The last gear of a disc drive needs designing: it passes the torque to the shaft of a wiping disc. The disc can stall at 2.5 N m, in either direction, and normally turns at 24 rpm in grease.

It meshes with a 17-tooth pinion, module 0.7, 20 degree pressure angle, at 23.8 mm between centres. The ratio is 3:1. The pinion's teeth are 5.6 mm wide, starting 0.6 mm below our gear's lower face.

The shaft is 7.96 mm across with two flats 6.5 mm apart. The gear slides on from above and stops on a 10 mm collar. A clip 11 mm across holds it, leaving 4.5 mm between collar and clip, plus 0.05 mm of play. Yearly need is 100,000, two in each robot.

A ratio of 3:1 to 17 teeth gives 51 teeth and a pitch diameter of 35.7 mm. At a stall the teeth carry 2.5 / 0.01785 = 140 N. Over a face of 4.5 mm that is about 110 MPa at the root, too much for a plastic gear of this module, so it is sintered steel, hardened.

Pressing suits the shape: one level, the same outline from face to face, with the flatted bore and the holes formed by core rods. The teeth need no cutting. They are thinned by 0.06 mm for backlash.

The bore is 8.04 mm with flats 6.56 mm apart, so it slides on and turns with little play. Its entry is chamfered. Six holes of 8 mm lighten the gear. On a 10.5 mm radius they leave about 2.5 mm of steel to the bore, to the tooth roots and to each other, and they clear both collar and clip.

The model, in CadQuery:

```python
"""Output gear."""

import math
import cadquery as cq

MODULE = 0.7
OUTPUT_TEETH = 51
BACKLASH = 0.12
OUTPUT_W = 4.5
OUTPUT_HOLE_R = 10.5
OUTPUT_HOLE_D = 8
SHAFT_D = 8
SHAFT_FLATS = 6.5


def tan(degrees):
    return math.tan(math.radians(degrees))


def polar(r, degrees):
    return r * math.cos(math.radians(degrees)), r * math.sin(math.radians(degrees))


def holes(places, depth, d):
    return cq.Workplane("XY").pushPoints(places).circle(d / 2).extrude(depth)


def punched_lead_in(d, flats, size=0.3, land=0.15):
    """Chamfers the mouth of a sintered bore; it ends in a flat, so that the punch has no feather edge."""
    grow = 2 * (size + land)
    return double_flat(d + grow, flats + grow, size, taper=45)


def double_flat(d, flats, height, taper=0):
    slab = cq.Workplane("XY").rect(d + 1, flats).extrude(height, taper=taper)
    return cq.Workplane("XY").circle(d / 2).extrude(height, taper=taper).intersect(slab)


def gear_outline(teeth, backlash=BACKLASH):
    """20 degree involute teeth, the first on +X."""
    pitch = MODULE * teeth / 2
    base, root, tip = pitch * math.cos(math.radians(20)), pitch - 1.25 * MODULE, pitch + MODULE

    def half_tooth(r):
        roll = math.acos(min(base / r, 1))
        return math.degrees((math.pi * MODULE - backlash) / (4 * pitch) + tan(20) - math.radians(20) - math.tan(roll) + roll)

    foot = max(root + 0.25 * MODULE, base)
    middle = (foot + tip) / 2
    wheel = cq.Workplane("XY").moveTo(*polar(foot, -half_tooth(foot)))
    for k in range(teeth):
        at, ahead = k * 360 / teeth, (k + 1) * 360 / teeth
        wheel = (
            wheel.threePointArc(polar(middle, at - half_tooth(middle)), polar(tip, at - half_tooth(tip)))
            .lineTo(*polar(tip, at + half_tooth(tip)))
            .threePointArc(polar(middle, at + half_tooth(middle)), polar(foot, at + half_tooth(foot)))
            .lineTo(*polar(root, at + half_tooth(foot)))
            .lineTo(*polar(root, ahead - half_tooth(foot)))
        )
        if k < teeth - 1:
            wheel = wheel.lineTo(*polar(foot, ahead - half_tooth(foot)))
    return wheel.close()


OUTPUT_BORE = (SHAFT_D + 0.04, SHAFT_FLATS + 0.06)
OUTPUT_HOLES = [polar(OUTPUT_HOLE_R, k * 60) for k in range(6)]

result = (
    gear_outline(OUTPUT_TEETH)
    .extrude(OUTPUT_W)
    .cut(double_flat(*OUTPUT_BORE, OUTPUT_W))
    .cut(punched_lead_in(*OUTPUT_BORE))
    .cut(holes(OUTPUT_HOLES, OUTPUT_W, OUTPUT_HOLE_D))
)
```
